Two of a quadcopter's four rotors turn clockwise seen from above, and this is their propeller; 4,000 a year. It sits on a flat seat 12.6 mm across, over an M5 threaded shaft that stands 13.2 mm above the seat, and is clamped by a flanged nut 6.2 mm high. It must lift 17 N at about 28,000 rpm and survive 30,000. The next rotor's axis is 139 mm away and carries a propeller of the same diameter, in the same plane. Pilots break them often and fit new ones by hand in the field.

The neighbour caps the disc below 139 mm. I take 129.5 mm, which leaves 9.5 mm between the two, and use three blades to get the thrust from that disc. The pitch is about 3.8 inches over the outer half.

Polycarbonate is tough enough for knocks, and moulding makes twisted blades cheaply. A blade of about 1.15 g, centred 29 mm out, pulls with 0.00115 x 0.029 x 3,142² = 330 N at 30,000 rpm. The blades therefore thicken from 1.1 mm at the tip to 3.6 mm in the hub and meet it in a 1.5 mm fillet. The trailing edge is 0.9 mm so that the mould fills, at some cost in torque.

The hub is 6.5 mm high, so the nut ends 0.5 mm below the shaft's end. Its side tapers both ways from mid-height for the mould, and the bore is 5.05 mm.

The model, in CadQuery:

```python
"""Propeller CW."""

import math
import cadquery as cq

PROP_D, PROP_HUB_D, PROP_HUB_H, PROP_BORE = 129.5, 12.6, 6.5, 5.05
BLADE_ROWS = [(3.5, 3.0, 4.4, 2.2, 3.6), (12, 5.4, 6.3, 0.7, 2.7), (19.5, 6.5, 7.7, 0.5, 2.1), (27, 6.5, 7.4, 0.9, 1.65), (34.5, 6.1, 6.5, 1.2, 1.4),
              (42, 5.6, 5.6, 1.5, 1.25), (49.5, 5.0, 4.9, 1.7, 1.15), (57, 4.3, 4.3, 2.0, 1.1), (65.5, 3.5, 3.7, 2.1, 1.1)]
AEROFOIL = [(-1, 0), (-0.7, 0.6), (-0.4, 0.85), (0, 0.98), (0.4, 1), (0.7, 0.97), (0.9, 0.85), (0.975, 0.55)]
ROOT_FILLET = 1.5
TRAILING_EDGE, EDGE_BEVEL = 0.9, 0.4  # this edge and the tip are as thin as the mould fills in PC


def camber(row, t):
    """A point of the blade's mean line, t from -1 at the trailing to 1 at the leading edge."""
    radius, half, leading, trailing, _ = row
    return cq.Vector(radius, half * t, trailing + (leading - trailing) * (t + 1) / 2 + 0.09 * half * (1 - t * t))


def blade_section(row):
    """One curve from the trailing edge over the back, round the nose and along the face."""
    def half(t, share):
        return cq.Vector(0, 0, (row[4] * share + TRAILING_EDGE * (1 - share) * (t <= 0)) / 2)

    back, face = ([camber(row, t) + half(t, share) * way for t, share in AEROFOIL] for way in (1, -1))
    face[0] += (face[1] - face[0]).normalized() * EDGE_BEVEL
    from_nose = [math.sqrt(1 - t) for t, _ in AEROFOIL]
    curve = cq.Edge.makeSpline([*back, camber(row, 1), *reversed(face)], parameters=[*(-s for s in from_nose), 0, *reversed(from_nose)])
    return cq.Wire.assembleEdges([curve, cq.Edge.makeLine(face[0], back[0])])


def make_ccw_propeller():
    tip, hub, middle = PROP_D / 2, PROP_HUB_D / 2, PROP_HUB_H / 2
    tip_cut = (
        cq.Workplane("XY")
        .polyline([(tip - 3.5, -6), (tip - 0.1, -2.4), (tip - 0.3, 2.6), (tip - 9, 6), (tip + 5, 6), (tip + 5, -6)])
        .close()
        .extrude(10)
        .edges(cq.selectors.NearestToPointSelector((tip - 0.1, -2.4, 5)))
        .fillet(2)
        .edges(cq.selectors.NearestToPointSelector((tip - 0.3, 2.6, 5)))
        .fillet(4)
    )
    blade = cq.Workplane(obj=cq.Solid.makeLoft([blade_section(row) for row in BLADE_ROWS])).cut(tip_cut)

    propeller = (
        cq.Workplane("XZ")
        .polyline([(0, -middle), (hub - 0.12, -middle), (hub, middle), (hub - 0.12, 3 * middle), (0, 3 * middle)])
        .close()
        .revolve(360, (0, 0), (0, 1))
        .rotate((0, 0, 0), (0, 0, 1), 60)
    )
    for angle in (0, 120, 240):
        propeller = propeller.union(blade.rotate((0, 0, 0), (0, 0, 1), angle))
    propeller = (
        propeller.edges("%BSPLINE")
        .edges(cq.selectors.BoxSelector((-hub, -hub, -middle), (hub, hub, 3 * middle)))
        .fillet(ROOT_FILLET)
    )

    below = cq.Workplane("XY").circle(hub + ROOT_FILLET).extrude(-PROP_HUB_H)
    bore = cq.Workplane("XY").workplane(offset=-PROP_HUB_H).circle(PROP_BORE / 2).extrude(3 * PROP_HUB_H)
    above = cq.Workplane("XY").workplane(offset=PROP_HUB_H).circle(hub + ROOT_FILLET).extrude(PROP_HUB_H)
    cone = cq.Solid.makeCone(0.7, 0.8, 4, pnt=cq.Vector(0, 0, PROP_HUB_H - 4))
    sockets = cq.Workplane("XY").polarArray(4.4, 60, 360, 3).eachpoint(lambda loc: cone.moved(loc), True)
    return propeller.cut(below).cut(bore).cut(above).cut(sockets)


piece = make_ccw_propeller()

result = piece.mirror("XZ")
```
